A tool hangs by its hook from this rod each time it is swung on to a robot's wrist.
- Bores: two in line, 4.02 H7, in aluminium cheeks whose inner faces are 12.6 mm either side of the rod's middle. One bore has a stop 18 mm from the middle. The rod enters from the other end and must not creep out.
- The metal on the loaded side of the bores is only 1.2 mm thick, and weakest at the inner faces. Keep the load off those edges.
- Load: 1,100 N across the rod, spread over the middle 24 mm by the hook.
- Motion: the hook turns 15° on the bare rod, 5,000 times.
- Splashed water; no grease.
- 4,000 a year, fitted by hand without checking which end goes first.

Bending decides the material. Each end carries 550 N, and if the rod bears from 15 mm outward, the stress in the middle is 550 × (15 - 6) / 6.28 = 790 MPa. Hardened 420 stainless takes that, resists the hook's rubbing and stands water.

The rod is sawn from bar, necked and chamfered on a lathe, hardened, then centreless ground to 4 h6. That leaves 0.02 to 0.04 mm of play for retaining compound, with no press stress in the thin cheeks.

A plain rod would bend and bear on the inner edge of each bore. A shallow neck, 2.8 mm wide and 3.7 mm across at its bottom, spans that edge, so contact starts 15 mm from the middle. The bending moment there is small, so the neck costs no strength that matters.

The length is 36 mm, from the stop to the same distance on the other side. Both ends have the same neck and lead-in, so either can go first.

The model, in OpenSCAD:

```openscad
// Hinge rod. A hardened pin that bears on its two ends, beyond the necks; either end goes in first.

$fn = 96;

rod_d = 4;
rod_l = 36;
rod_lead = 0.3;
rod_lead_angle = 30;
// a neck in each cheek keeps the load off the thin inner edge of the bore
rod_neck_y = 13.6;
rod_neck_w = 2.8;
rod_neck_d = 3.7;
rod_end_y = rod_l / 2;
rod_end_d = rod_d - 2 * rod_lead * tan(rod_lead_angle);

r = rod_d / 2;

// the neck's arc, from its width and its depth
neck_depth = r - rod_neck_d / 2;
neck_r = (pow(rod_neck_w / 2, 2) + pow(neck_depth, 2)) / (2 * neck_depth);
neck_angle = asin(rod_neck_w / 2 / neck_r);
neck_steps = 16;
neck = [
    for (i = [0 : neck_steps])
        let (a = neck_angle * (2 * i / neck_steps - 1))
        [rod_neck_d / 2 + neck_r * (1 - cos(a)), rod_neck_y + neck_r * sin(a)]
];

module half_profile() {
    polygon(concat(
        [[0, 0], [r, 0]],
        neck,
        [[r, rod_end_y - rod_lead], [rod_end_d / 2, rod_end_y], [0, rod_end_y]]
    ));
}

module rod() {
    rotate_extrude()
        union() {
            half_profile();
            mirror([0, 1]) half_profile();
        }
}

rod();
```
